A spray boom swings back on an upright pin when it hits something. This part reports the swing, and blocks it while the boom is raised.

- Datum: the pin's axis; x outward along the boom.
- It hangs under a sliding block, 50 mm wide from x 12 to 44, with M6 threads at x 19 and 37, 17 mm either side.
- The pin's nut, 15 mm across corners, stands through the part's plane. The block moves up to 19.1 mm outward past it.
- An M12 x 1 magnet goes at x -135. It faces a switch 3 mm above the part, which stays shut only within 5 mm of the magnet.
- The hinge's two cheeks, 40 mm apart, reach out to x -113. From 15 degrees of lift the part must lie between them. The hinge axis is at x -165.
- Worst side load: 60 N m about the pin.
- Rain, spray chemicals.
- 10 a year.

All the interfaces lie in one plane, so a flat 4 mm plate is enough. Stainless 304 stands the chemicals, and the laser cuts everything but the magnet's thread, which is drilled and tapped.

The outer end is as wide as the block, 50 mm, with four 6.6 mm holes. A slot 19 mm wide, with 20 mm between its end centres, lets the nut pass with 2 mm to spare each side over the block's whole travel.

Inward the plate tapers to 34 mm, so it enters between the cheeks with 3 mm each side. It ends at x -147, past the magnet and short of the hinge. At 135 mm from the pin, 3 degrees of swing already moves the magnet 7 mm.

The inner row of screw holes is the weakest place. 60 N m presses the plate's end on a cheek with 420 N, 143 mm from the pin, and that puts 68 N m on this row. With 50 mm less two holes of 6.6 mm, it gives about 65 MPa; 304 yields at over 200 MPa. At the slot, with 50 mm less 19 mm of width, 60 N m gives about 38 MPa.

The part in OpenSCAD (millimetres):

```openscad
// Boom tail. x runs along the boom from the upright pin, whose nut stands in the slot.

$fn = 96;

CLEAR_6 = 6.6;  // M6, ISO 273, medium
CHEEK_T = 4;
SWING_X = 165;    // the upright pin, from the hinge
BOOM_SWING = 60;  // the boom's swing either way, in degrees
// the two round cams that push the block outward:
CAM_Y = 22;       // their distance to either side of that pin
CAM_R = 12;       // their radius
THRUST_W = 50;
THRUST_L = 32;
TAIL_END = 18;
TAIL_W = 34;
TAIL_SLOT = 19;
TAIL_SCREWS = [18, 34];
TRIP_X = 30;
TRIP_D = 12;
FILLET = 4;
eps = 0.01;

// The corners of a rectangle about the origin.
function corners(wide, high) =
    [for (x = [-1, 1], y = [-1, 1]) [x * wide / 2, y * high / 2]];

// Along the boom from the inner face of the sliding block (the collar), and across it.
function tail_screws() =
    [for (p = corners(TAIL_SCREWS[0], TAIL_SCREWS[1])) [THRUST_L / 2 + p[0], p[1]]];

function collar_travel() = CAM_Y * sin(BOOM_SWING);

// Holes through the plate.
module drill_through(diameter, points) {
    for (p = points)
        translate([p[0], p[1], -eps])
            cylinder(d = diameter, h = CHEEK_T + 2 * eps);
}

// A slot through the plate, from one end of a travel to the other.
module adjusting_slot(travel, width) {
    hull()
        drill_through(width, [for (x = travel) [x, 0]]);
}

// Rounds the outer corners, then the inner ones.
module fillet(r) {
    offset(r = -r) offset(delta = r)
        offset(r = r) offset(delta = -r)
            children();
}

end = TAIL_END - SWING_X;
front = CAM_R + THRUST_L;
wide = THRUST_W / 2;

module outline() {
    fillet(FILLET)
        polygon([
            [end, -TAIL_W / 2],
            [end + 50, -TAIL_W / 2],
            [-CAM_Y, -wide],
            [front, -wide],
            [front, wide],
            [-CAM_Y, wide],
            [end + 50, TAIL_W / 2],
            [end, TAIL_W / 2]
        ]);
}

module tail() {
    difference() {
        linear_extrude(height = CHEEK_T)
            outline();
        adjusting_slot([-ceil(collar_travel()), 0], TAIL_SLOT);
        drill_through(CLEAR_6, [for (p = tail_screws()) [CAM_R + p[0], p[1]]]);
        drill_through(TRIP_D, [[TRIP_X - SWING_X, 0]]);
    }
}

tail();
```
